We need the side wall of a round cover over a servo motor that stands upright on a robot's turning plate. Datum is the plate's top face, on the motor's axis. At left and right the plate's edge is rounded to 78.5 mm radius, with an M4 thread in each edge, 5.5 mm below the top. The motor reaches 70 mm above the plate and 40 mm from the axis at its plug. An 8 mm cable and a 3 mm lead leave towards the column at 31 to 40 mm height, within 9 mm of the centreline. The column's guide rails start 98 mm from the axis, and a stop block on the column, 74 to 94 mm above the plate, comes to 84 mm from it. A domed lid of 157 mm inside diameter will be welded on top, 65 mm above the plate. The cover must come off with the cable still plugged in. Oil mist and plastic dust are about. Quantity: 300 a year.

The wall carries no load; it has to keep dirt out and come off easily. I cut it flat by laser from 1.2 mm stainless 304 and roll it to 157 mm inside. That matches the lid and the plate's rounded edges, and the steel needs no paint after welding.

The band stands 65 mm above the plate. Two tabs, 16 mm wide, run 11 mm down over the plate's edge, each with a 4.5 mm hole at 5.5 mm. Two side screws therefore hold the cover, and nothing has to be reached from above.

Towards the column a notch 18 mm wide runs 44 mm up from the lower edge. Because it is open at the bottom, the band lifts off over the connected cable. A bare notch would not keep dirt out, though: of its 792 mm² the cable and the lead fill only 57, so about 735 mm² would stay open to oil mist and dust, and the edges could chafe the lead.

I therefore close the notch with a plug of nitrile rubber, which stands oil. It is glued up from three sheets, level at the lower edge: a 1 mm core of 18 x 44 mm between two 2 mm faces of 24 x 47 mm, which grip the steel 3 mm deep at the sides and the top. The cable and the lead sit in holes of 8 and 3 mm, each slit down to the lower edge, so the plug lifts off with the band. It slides in from below once the lid is welded on. The band alone passes the column's stop block with 4.3 mm to spare; the plug stands out 2 mm and leaves 2.3 mm.

CAD program (build123d, mm):

```python
"""Shroud band."""

import math
from build123d import *

CUT = Mode.SUBTRACT
CLEARANCE = {3: 3.4, 4: 4.5, 5: 5.5, 6: 6.6, 8: 9, 10: 11, 12: 13.5}
COUNTERBORE = {3: 6.5, 4: 8, 5: 10, 6: 11, 8: 15, 10: 18}
SHROUD_BORE = 157
SHROUD_T = 1.2
BAND_H = 65
TAB_W, TAB_H, TAB_SCREW, BAND_NOTCH = 16, 11, 5.5, (18, 44)


def facing(point, way, x_dir=None):
    return Location(Plane(point, x_dir=x_dir, z_dir=way))


def slab(x, y, z, mode=Mode.ADD):
    """A block between two values on each axis."""
    with Locations((sum(x) / 2, sum(y) / 2, sum(z) / 2)):
        Box(*(abs(b - a) for a, b in (x, y, z)), mode=mode)


def about(size):
    return -size / 2, size / 2


def bore(points, way, d, depth, lead_in=0, drill_point=False):
    with Locations(*[facing(p, way) for p in points]):
        Cylinder(d / 2, depth, align=(Align.CENTER, Align.CENTER, Align.MAX), mode=CUT)
        if lead_in:
            Cone(d / 2, d / 2 + lead_in, lead_in, align=(Align.CENTER, Align.CENTER, Align.MAX), mode=CUT)
        if drill_point:
            with Locations((0, 0, -depth)):
                Cone(0, d / 2, d / 2 / math.tan(math.radians(70)), align=(Align.CENTER, Align.CENTER, Align.MAX), mode=CUT)


def screw_holes(points, way, m, depth, sink=0):
    bore(points, way, CLEARANCE[m], depth)
    if sink:
        bore(points, way, COUNTERBORE[m], sink)


def revolved(*profile, axis=Axis.Z, mode=Mode.ADD):
    """Turns an outline of (radius, position along the axis) about X or Z."""
    with BuildSketch(Plane.XZ, mode=Mode.PRIVATE) as outline:
        Polygon(*[(r, s) if axis == Axis.Z else (s, r) for r, s in profile], align=None)
    revolve(outline.sketch, axis, mode=mode)


outside = SHROUD_BORE / 2 + SHROUD_T
with BuildPart() as band:
    revolved((SHROUD_BORE / 2, -TAB_H), (outside, -TAB_H), (outside, BAND_H), (SHROUD_BORE / 2, BAND_H))
    for side in (-1, 1):
        slab(about(2 * SHROUD_BORE), (side * TAB_W / 2, side * SHROUD_BORE), (-TAB_H, 0), CUT)
        screw_holes([(side * outside, 0, -TAB_SCREW)], (side, 0, 0), 4, 2 * SHROUD_T)
    slab(about(BAND_NOTCH[0]), (0, SHROUD_BORE), (0, BAND_NOTCH[1]), CUT)  # for the motor's cable and a lead; a slit rubber plug closes it

result = band.part
```
